We want a small plain plate as an ornament on the front cover of a bench refrigerated bath, 3,000 a year; it carries no load and sees room air at 5 to 40 °C and a damp cloth. Measured from the bench and the cabinet's centreline, its middle sits at x -85, height 387, on a moulded ABS face that is straight from top to bottom but bows forward across its width, from 34 mm in front of the cabinet at x ±118.5 to 48 mm at the centreline. The face is free from height 285 to 404 and out to x -114.

The bow of the cover shapes this plate. Over half the badge's length the face curves away from a flat plate by about 14 x (24 / 118.5)² = 0.6 mm, too much for a thin film of adhesive to bridge at the ends. So the back follows the face, and the front repeats the same curve 1 mm further forward.

It is injection moulded in ABS, which forms the curve without a bending step and takes plating well; the finish is brass. The outline is 48 x 18 mm with 4 mm corners. Adhesive holds it, as it carries no load, and the cover then needs no holes for pins.

The model, in CadQuery:

```python
"""Badge. A blank self-adhesive plate that follows the bow."""

import cadquery as cq

WIDTH = 235
FRONT_BOW = (34, 48)
BADGE, BADGE_X = (48, 18), -85
THICKNESS = 1

# The front's bow is a parabola, seen from above with the badge's centre at x = 0.
half_width = WIDTH / 2 + 1
side, middle = FRONT_BOW
left, right = -BADGE_X - half_width, -BADGE_X + half_width
control = 2 * middle - side

profile = (
    cq.Workplane("XY", origin=(0, 0, -BADGE[1]))
    .moveTo(left, -side)
    .bezier([(-BADGE_X, -control), (right, -side)], includeCurrent=True)
    .lineTo(right, -side - THICKNESS)
    .bezier([(-BADGE_X, -control - THICKNESS), (left, -side - THICKNESS)], includeCurrent=True)
    .close()
    .val()
)
bowed = cq.Workplane(
    obj=cq.Solid.makeLoft([profile, profile.translate(cq.Vector(0, 0, 2 * BADGE[1]))], True)
)

badge = (
    cq.Workplane("XZ")
    .rect(*BADGE)
    .extrude(60)
    .edges("|Y")
    .fillet(4)
    .intersect(bowed)
)

result = badge
```
